Design a small pull knob for a hand-cranked pencil hardness tester. Two fingers lift it 3.5 mm and hold it there while the other hand slides the table home; a spring resists with 8.8 N at first and 12 N at the top. Let go, and it drops back onto a fixed sleeve, 12.5 mm across, whose upper end is the datum.

The knob pulls on a stem that is fitted from above. The stem has a seat 6.03 mm across, from 7.5 to 15.5 mm above the datum, then a head 9 mm across and 2 mm thick. Below the seat it is thinner. The head must not stand out where fingers touch.

On one side, the table's edge and its clamps come within 12 mm of the axis. The knob is used up to 50 times a day and wiped with alcohol. There are 300 to make each year.

A pull of 12 N is tiring on a smooth cylinder, so the knob has a cap for the fingers to hook under. The cap is 17.5 mm across and 7.5 mm high, on a neck of 12.5 mm; that gives a 2.5 mm ledge all round. It still passes the table's edge with 3.25 mm to spare. The neck is 10.5 mm high, which keeps the ledge above the sleeve, and its end matches the sleeve it lands on.

Every feature is round and on one axis, so it is turned from 6061-T6 bar. Anodising protects it from alcohol and handling.

The 6 mm bore grips the stem's seat with 0.03 mm of interference. Above it, a recess 11 mm across and 2.5 mm deep hides the stem's head, 0.5 mm under the top. The recess floor lifts against the head, so the pull never works on the press fit. The cap's edges have 0.6 mm chamfers for the fingers.

The part in OpenSCAD (millimetres):

```openscad
// Release knob.

$fn = 96;

EDGE = 0.6;  // chamfer on the cap's edges
SLEEVE_D = 12.5;
STEM_SEAT_D = 6;
RELEASE_D = 17.5;
RELEASE_CAP_H = 7.5;
RELEASE_H = 18;
RELEASE_RECESS_D = 11;
RELEASE_RECESS = 2.5;

eps = 0.01;

// A flat-bottomed hole going down from the origin.
module bore(d, depth) {
    translate([0, 0, -depth])
        cylinder(d = d, h = depth + eps);
}

// Revolves an outline of [diameter, z] corners about z.
module turn(outline) {
    rotate_extrude()
        polygon([for (p = outline) [p[0] / 2, p[1]]]);
}

cap = RELEASE_H - RELEASE_CAP_H;

difference() {
    turn([
        [STEM_SEAT_D, 0],
        [SLEEVE_D - 0.6, 0],
        [SLEEVE_D, 0.3],
        [SLEEVE_D, cap],
        [RELEASE_D - 2 * EDGE, cap],
        [RELEASE_D, cap + EDGE],
        [RELEASE_D, RELEASE_H - EDGE],
        [RELEASE_D - 2 * EDGE, RELEASE_H],
        [STEM_SEAT_D, RELEASE_H]
    ]);
    translate([0, 0, RELEASE_H])
        bore(RELEASE_RECESS_D, RELEASE_RECESS);
}
```
